A solid state relay switches the bed heater of a 3D printer. It needs a base that fixes it to the frame and takes its heat away.

Datum: the middle of the relay's footprint; y along the frame rail.

- Relay: 45 x 60 mm, the 60 along y. Two M4 x 8 screws come from above at y ±23.8, through 3 mm of its base.
- Rail: aluminium, 20 mm wide, flat on top, with an M5 nut slot along its middle. Nothing may stick out below the base.
- Cover: a hood over the relay stands on the base, its feet between y ±43 and ±58. It shares the M5 screws to the rail, at y ±51.
- Heat: 21 A through 10 milliohm.
- Quantity: one a year.

The relay turns 21² × 0.010 = 4.4 W into heat. An aluminium plate passes that straight down into the aluminium rail, which is a far larger cooler than the plate itself. A printed base would keep the heat in.

The M4 screws settle the thickness. They are 8 long and pass 3 mm of relay, so 5 mm of plate gives them seven turns of thread and leaves nothing sticking out on the rail.

In outline it is 45 wide, like the relay, and 116 long, so it reaches to the ends of the hood's feet. Two 5.5 holes at y ±51 take the shared screws.

A flat blank is laser cut with 8 mm corners, then drilled and tapped. It is painted black.

CAD program (FreeCAD, mm):

```python
"""Relay plate. Origin on its underside, below the middle of the relay, which stands on the top at z = 5."""

import FreeCAD as App
import Part
from FreeCAD import Vector

EZ = Vector(0, 0, 1)
SIDES = (-1, 1)
M5_HOLE = 5.5
RELAY_PITCH = 47.6
RELAY_PLATE = (45, 116, 5)
RELAY_SCREWS = 102


def holes(points, way, d, depth):
    return [Part.makeCylinder(d / 2, depth, p, way) for p in points]


width, length, thickness = RELAY_PLATE
plate = Part.makeBox(width, length, thickness, Vector(-width / 2, -length / 2, 0))
corners = [e for e in plate.Edges if abs(e.BoundBox.ZLength - thickness) < 0.01]
plate = plate.makeFillet(8, corners)

plate = plate.cut(holes([Vector(0, s * RELAY_SCREWS / 2, 0) for s in SIDES], EZ, M5_HOLE, thickness))
plate = plate.cut(holes([Vector(0, s * RELAY_PITCH / 2, 0) for s in SIDES], EZ, 4, thickness))

result = plate
Part.show(result)
```
